Eight battery modules stand in a row in a sealed steel box, and neighbouring modules must be joined in series. The poles to be linked are 119 mm apart, 24 mm across, level with each other, and tapped M8. The link carries 230 A continuously and 400 A for 30 s, in a 307 V pack where as little live metal as possible may lie bare. The modules are screwed down, but may each stand up to 1 mm off their place. With seven links in a pack, 700 are needed a year.

Copper 25 mm wide and 3.04 mm thick has a section of 76 mm². At 230 A that is 3.0 A/mm². Between the poles the bar has about 27 µΩ and turns 1.4 W into heat, which the box can take without cooling.

The width just covers the 24 mm pole, so nearly the whole pole face conducts. The ends are round. The holes are 10 mm for M8 screws, which lets the bar follow a module that stands 1 mm off. At that limit a 13 mm screw head alone would lap the hole's edge by only 0.5 mm on one side, so each screw has a plain M8 washer, 16 mm across, under its head, which laps it by about 2 mm. Bar and washer take up 4.6 mm, so the screws are M8 x 16 and reach 11.4 mm into the pole's 14 mm of thread; 12 mm screws would reach only 7.4 mm. Since the modules can't move once screwed down, the bar stays flat and needs no flexible loop.

It is laser-cut from sheet, with no press tool to pay for at 700 a year. The length between the two contact faces is powder-coated as insulation; the screwed ends stay bare. With the box open, these ends and their screws would be live and within reach, which is more bare metal than the brief allows. So each end gets a soft cap of flame-retardant PVC, pushed on as soon as the screw is tight. It covers the 25 mm width, the screw head and the side of the pole, and laps onto the coating. A pack takes 14 caps and 14 washers. Until its cap is on, an end is live, so the screws are tightened with an insulated key and in insulating gloves.

The model, in FreeCAD, of the bar without its bought washers and caps:

```python
"""Busbar. 76 mm2 of copper, coated between its two faces of contact."""

import FreeCAD as App
import Part
from FreeCAD import Vector

SIDES = (-1, 1)  # right, left
PANEL = 3.04
MODULE_PITCH = 119
BUSBAR_W = 25

x = MODULE_PITCH / 2
r = BUSBAR_W / 2

outline = Part.Wire([
    Part.LineSegment(Vector(-x, -r, 0), Vector(x, -r, 0)).toShape(),
    Part.Arc(Vector(x, -r, 0), Vector(x + r, 0, 0), Vector(x, r, 0)).toShape(),
    Part.LineSegment(Vector(x, r, 0), Vector(-x, r, 0)).toShape(),
    Part.Arc(Vector(-x, r, 0), Vector(-x - r, 0, 0), Vector(-x, -r, 0)).toShape(),
])
bar = Part.Face(outline).extrude(Vector(0, 0, PANEL))

for way in SIDES:
    # 1 mm of play round an M8 screw, spanned by its washer
    bar = bar.cut(Part.makeCylinder(10 / 2, PANEL, Vector(way * MODULE_PITCH / 2, 0, 0)))

result = bar
Part.show(result)
```
